- Upper front panel of a machine enclosure, above the load locks, on the clean-room side. It covers the wall from the panel below, which ends 2224 mm above the floor, up to the roof, and carries only itself.
- Across, from the machine's centre line: recessed trim strips begin at ±855.5, their faces 35 mm behind the front. The recess's side must look finished.
- Top rail: upper face 2802.5 high, from 50 to 110 mm behind the front, tapped M6 at ±695, 65 mm back. The roof sheet starts 80.5 mm back.
- Middle rail: front face 50 mm back, from 2180 to 2280 high.
- The neighbouring headers start at 2236 and have a 30 x 30 mm chamfer along their top edge; the line should carry on.
- No screws on the front face.
- 12 a year.

The header must hang from the top rail with a clean front, so one 2.5 mm DC01 sheet is laser cut and folded into a long hook, 1710 x 569 mm.

- **Top:** after the 30 mm chamfer the sheet runs back to 79 mm, 1.5 mm short of the roof, and lies on the rail. Two 6.6 mm holes at ±695 take M6 screws from above, out of sight from the front.
- **Bottom:** folded back 50 mm and up into a 35 mm lip, which rests against the middle rail. The panel's 25 kg or so (1.27 m² of sheet) hang in front of the top rail and press the lip home, so the bottom needs no screws.
- **Ends:** returns 50 mm deep line the recesses beside the trim strips, 0.5 mm clear of them. The chamfer and the long flanges stop 5 mm short of each end to leave room for these folds. The folds end below the chamfer, 534 mm up the header's 569. Returns that ended there too would leave the top 35 mm of the recess's side open, which does not look finished, so each return has a tab 35 mm high that carries it on to the top, its front edge cut at 45° along the chamfer. For the folding, a 5 mm notch at the chamfer's foot and a 2.5 mm slit between chamfer and tab stay open.

The model, in build123d:

```python
"""Centre header. x runs from the machine's centre line, y back from the front, z up from the header's lower edge, 2236 above the floor."""

from functools import cache
from math import hypot, radians, sqrt, tan
from build123d import *

def grid(us, vs):
    return [(u, v) for u in us for v in vs]


def both(half, middle=0):
    return (middle - half, middle + half)


CLEAR = {3: 3.4, 4: 4.5, 5: 5.5, 6: 6.6, 8: 9, 10: 11, 12: 13.5, 16: 17.5, 20: 22}
HALF, LENGTH, HEIGHT = 1620, 6400, 2805
SKIN = 2.5
DEPTH = 50
LIP = 35
FOLD = 2 * SKIN  # outside radius of a bend
SEAM_Z = 2230
SEAM = 12
CHAMFER = 30
HEADER_Z = SEAM_Z + SEAM / 2
HEADER_H = HEIGHT - HEADER_Z
JOINT, HINGE_GAP = 2, 12  # half gaps at a plain seam and at a hinged one
TUBE = 60
FRAME_MID = DEPTH + TUBE / 2
HEADER_SCREW = 160
TOP_SCREW = 15
PARTITION_Y = 3005
STRIP_X = 920
STRIP_W = 130
RIGHT_SEAMS = (440, 1275, 1665, 2335, PARTITION_Y, 3600, 4130, 4865, 5600)
LEFT_SEAMS = (440, 1040, 1710, 2380, PARTITION_Y, 3943, 4678, 5413)
REAR_PANEL_W = 1077
CENTRE_HALF, WING_IN = STRIP_X - STRIP_W / 2, STRIP_X + STRIP_W / 2
PANELS = {
    "Wing panel": [("front", -HALF, -WING_IN)],
    "Console panel": [("front", WING_IN, HALF)],
    "Rear panel": [("rear", *both(REAR_PANEL_W / 2, x)) for x in (0, *both(HALF - REAR_PANEL_W / 2))],
    "Corner panel": [("right", DEPTH + 1, RIGHT_SEAMS[0] - JOINT), ("left", DEPTH + 1, LEFT_SEAMS[0] - JOINT)],
    "Filler panel": [("right", RIGHT_SEAMS[1] + HINGE_GAP, RIGHT_SEAMS[2] - HINGE_GAP)],
    "Button panel": [("right", RIGHT_SEAMS[8] + HINGE_GAP, LENGTH - DEPTH - 1)],
    "Utility panel": [("left", LEFT_SEAMS[3] + HINGE_GAP, PARTITION_Y - JOINT)],
    "Side panel": [("left", PARTITION_Y + JOINT, LEFT_SEAMS[5] - HINGE_GAP), ("left", LEFT_SEAMS[7] + HINGE_GAP, LENGTH - DEPTH - 1)],
}
HEADER_SEAMS = (0, RIGHT_SEAMS[1], RIGHT_SEAMS[3], RIGHT_SEAMS[5], RIGHT_SEAMS[7], LENGTH)
LEFT_HEADER_SEAMS = (0, 1535, 2595, 3860, LENGTH - RIGHT_SEAMS[1], LENGTH)
RIGHT_HEADERS, LEFT_HEADERS = ([(wall, max(a + 1, SKIN + 0.5), min(b - 1, LENGTH - SKIN - 0.5)) for a, b in zip(seams, seams[1:])]
                               for wall, seams in (("right", HEADER_SEAMS), ("left", LEFT_HEADER_SEAMS)))
REAR_SEAM = HALF - (RIGHT_HEADERS[0][2] - RIGHT_HEADERS[0][1])
HEADERS = {
    "Wing header": [("front", -HALF, -WING_IN)],
    "Centre header": [("front", -CENTRE_HALF, CENTRE_HALF)],
    "Tower header": [("front", WING_IN, HALF)],
    "Rear header": [("rear", -HALF, REAR_SEAM - 2)],
    "Corner header": [RIGHT_HEADERS[0], LEFT_HEADERS[4], ("rear", REAR_SEAM, HALF)],
    "Short header": [RIGHT_HEADERS[1], LEFT_HEADERS[1]],
    "Side header": RIGHT_HEADERS[2:4] + LEFT_HEADERS[2:4],
    "Lamp header": [RIGHT_HEADERS[4]],
    "Long header": [LEFT_HEADERS[0]],
}
DOORS = {
    "Service door": [("right", RIGHT_SEAMS[1], RIGHT_SEAMS[0])],
    "Power door": [("left", LEFT_SEAMS[1], LEFT_SEAMS[0])],
    "Station door": [("right", RIGHT_SEAMS[2], RIGHT_SEAMS[3]), ("right", RIGHT_SEAMS[4], RIGHT_SEAMS[3]), ("left", LEFT_SEAMS[1], LEFT_SEAMS[2]),
    ("left", LEFT_SEAMS[3], LEFT_SEAMS[2])],
    "Column door": [("right", RIGHT_SEAMS[4], RIGHT_SEAMS[5])],
    "Narrow door": [("right", RIGHT_SEAMS[6], RIGHT_SEAMS[5])],
    "Terminal door": [("right", RIGHT_SEAMS[6], RIGHT_SEAMS[7]), ("left", LEFT_SEAMS[5], LEFT_SEAMS[6]), ("left", LEFT_SEAMS[7], LEFT_SEAMS[6])],
    "Source door": [("right", RIGHT_SEAMS[8], RIGHT_SEAMS[7])],
}
DOOR_SPANS = {name: [(wall, hinge + HINGE_GAP, free - JOINT) if free > hinge else (wall, free + JOINT, hinge - HINGE_GAP) for wall, hinge, free in doors] for name,
     doors in DOORS.items()}
SPANS = {**PANELS, **HEADERS, **DOOR_SPANS}
CUT = Mode.SUBTRACT
RIGHT = (1, 0, 0)
BACK = (0, 1, 0)
UP = (0, 0, 1)
ALONG = {"x": RIGHT, "y": BACK, "z": UP}
CENTRE = [(0, 0)]


def across(axis, level):
    return {"x": Plane.YZ.offset(level), "y": Plane.XZ.offset(-level), "z": Plane.XY.offset(level)}[axis]


def outline(points):
    """A sketch through corners (u, v) or (u, v, radius)."""
    with BuildSketch() as sketch:
        Polygon(*[p[:2] for p in points], align=None)
        for radius in sorted({p[2] for p in points if len(p) > 2 and p[2]}):
            fillet([v for v in sketch.vertices() if any(p[2:] == (radius,) and hypot(v.X - p[0], v.Y - p[1]) < 1e-4 for p in points)], radius)
    return sketch.sketch


def folded(path, thick, radius=None):
    """The section of a bent sheet: path is one face, and the metal lies to its left."""
    radius = radius or thick
    ways = [(Vector(*b) - Vector(*a)).normalized() for a, b in zip(path, path[1:])]
    near, far = [], []
    for point, a, b in zip(path, ways[:1] + ways, ways + ways[-1:]):
        turn, shift = round(a.cross(b).Z, 6), (a + b) * (thick / (1 + a.dot(b)))
        near.append((*point, (radius + thick * (turn > 0)) * bool(turn)))
        far.append((point[0] - shift.Y, point[1] + shift.X, (radius + thick * (turn < 0)) * bool(turn)))
    return near + far[::-1]


def prism(points, start, end, axis="z", mode=Mode.ADD):
    extrude(across(axis, start) * outline(points), end - start, dir=ALONG[axis], mode=mode)


def block(xs, ys, zs, mode=Mode.ADD):
    with Locations((sum(xs) / 2, sum(ys) / 2, sum(zs) / 2)):
        Box(abs(xs[1] - xs[0]), abs(ys[1] - ys[0]), abs(zs[1] - zs[0]), mode=mode)


def boss(diameter, start, end, at=CENTRE, axis="z", mode=Mode.ADD, bore=0):
    with BuildSketch() as sketch:
        with Locations(*at):
            Circle(diameter / 2)
            if bore:
                Circle(bore / 2, mode=CUT)
    extrude(across(axis, start) * sketch.sketch, end - start, dir=ALONG[axis], mode=mode)


def holes(diameter, start, end, at=CENTRE, axis="z"):
    boss(diameter, start, end, at, axis, CUT)


def width_of(name):
    return SPANS[name][0][2] - SPANS[name][0][1]


def screw_spread(wide, edge, middle=0):
    """Two screws along an edge, or one in the middle of a narrow tray's."""
    return both(wide / 2 - edge, middle) if wide / 2 - edge > 45 else [middle]


def header(name, mitred=(), closed=()):
    """A header with a chamfered top edge. mitred, closed: the ends (-1, 1) that meet a corner, or are folded back."""
    half, reach = width_of(name) / 2, FRAME_MID - 1
    prism(folded([(reach, HEADER_H), (CHAMFER, HEADER_H), (0, HEADER_H - CHAMFER), (0, 0), (DEPTH, 0), (DEPTH, LIP)], SKIN), -half, half, "x")
    slope = Plane((0, 0, HEADER_H - CHAMFER), x_dir=RIGHT, z_dir=(0, -1, 1))
    foot = FOLD * tan(radians(22.5))
    top = CHAMFER * sqrt(2) - foot
    for end in mitred:
        mitre = [(half + 1, foot), (half - FOLD - 2, foot), (half - CHAMFER - 3, top), (half - CHAMFER - 3, 2 * reach), (half + 1, 2 * reach)]
        extrude(slope * outline([(end * u, v) for u, v in mitre]), reach, both=True, mode=CUT)
        prism([(end * (half - u), v) for u, v in ((0, CHAMFER + SKIN), (CHAMFER + 3, CHAMFER + SKIN), (reach + 1, reach), (0, reach))], HEADER_H - SKIN, HEADER_H,
             mode=CUT)
        prism([(end * (half - u), v) for u, v in ((0, 0), (FOLD + 1, 0), (FOLD + 1, FOLD), (DEPTH + 1, DEPTH - FOLD), (DEPTH + 1, DEPTH), (0, DEPTH))], 0, FOLD, mode=CUT)
        block((end * half, end * (half - FOLD - 2)), (0, 2 * FOLD), (HEADER_H - CHAMFER - foot, HEADER_H), CUT)
        block((end * half, end * (half - DEPTH - 1)), (DEPTH - FOLD, DEPTH), (0, LIP), CUT)
    for end in closed:
        block((end * half, end * (half - FOLD)), (0, reach), (0, HEADER_H), CUT)
        prism([(end * u, v, r) for u, v, r in folded([(half - 2 * FOLD, 0), (half, 0), (half, DEPTH)], SKIN)], FOLD, HEADER_H - CHAMFER - FOLD)
        # A tab carries the return on to the top, its front edge along the chamfer
        prism([(FOLD, HEADER_H - CHAMFER - FOLD), (DEPTH, HEADER_H - CHAMFER - FOLD), (DEPTH, HEADER_H), (CHAMFER, HEADER_H), (FOLD, HEADER_H - CHAMFER + FOLD)],
              *both(SKIN / 2, end * (half - SKIN / 2)), "x")
    holes(CLEAR[6], HEADER_H - SKIN, HEADER_H, grid(screw_spread(2 * half, HEADER_SCREW), [DEPTH + TOP_SCREW]))


def plain_header(name, mitred=(), closed=()):
    with BuildPart() as p:
        header(name, mitred, closed)
    return p.part


@cache
def make_centre_header():
    return plain_header("Centre header", closed=[-1, 1])


result = make_centre_header()
```
